Background: a two-blade folding propeller is held between a machined base and a closing piece on top, which is wanted here. Datum: the top of the base's 36 mm boss.

- Four M4 screws on a 26 mm circle pass down through it into the motor
- Blade pivots: 8 mm ground shanks, 42 mm either side of centre, ending 3.3 mm above the datum. An M6 thread continues upward for a lock nut on an 18 mm washer.
- The blades' upper washers, 24 mm across, lie level with the datum
- Tightening the nuts must press on the blades, to set how stiffly they fold
- Takes half of each blade's pull: 1.95 kN at 5,000 rpm
- 600 a year; rain, dust and crop chemicals

The nut has to reach the blade before it reaches the shoulder. A plate 4 mm thick stands 0.7 mm above the shank's end, so the nut presses the plate onto the washers and sets the friction.

Flat 6061-T6 does this. Outline and screw holes are laser-cut. The two pivot holes are then reamed to 8 mm, because the ground shanks must bear without play.

The arms are 24 mm wide, as wide as the washers, so these are backed over their whole face. Beside each pivot hole 16 x 4 = 64 mm² remains, which 1.95 kN loads to 30 MPa. The shank bears on 8 x 3.3 mm at 74 MPa.

Round the four screws the plate widens to 44 mm, and 12 mm fillets lead the pull into the arms without a sharp corner.

The part in CadQuery (millimetres):

```python
"""Hub top."""

import cadquery as cq

CLEAR = {3: 3.4, 4: 4.5, 5: 5.5, 6: 6.6}
PILOT_D = 10
HUB_TOP_T = 4
HUB_WAIST_D = 44
HUB_CIRCLE = 26
PIVOT = 42
ROOT_W = 26
PIVOT_D = 8
HUB_W = ROOT_W - 2  # the washers are as wide: they carry the blade's bending


def hub_outline(thickness):
    waist = cq.selectors.BoxSelector(
        (-HUB_WAIST_D / 2, -HUB_WAIST_D / 2, 0),
        (HUB_WAIST_D / 2, HUB_WAIST_D / 2, thickness),
    )
    return (
        cq.Workplane("XY")
        .slot2D(2 * PIVOT + HUB_W, HUB_W)
        .extrude(thickness)
        .union(cq.Workplane("XY").circle(HUB_WAIST_D / 2).extrude(thickness))
        .edges("|Z")
        .edges(waist)
        .fillet(12)
    )


def make_hub_top():
    return (
        hub_outline(HUB_TOP_T)
        .faces(">Z")
        .workplane(origin=(0, 0, 0))
        .polarArray(HUB_CIRCLE / 2, 45, 360, 4)
        .hole(CLEAR[4])
        .pushPoints([(PIVOT, 0), (-PIVOT, 0)])
        .hole(PIVOT_D)
        .pushPoints([(0, 0)])
        .hole(PILOT_D)
    )


result = make_hub_top()
```
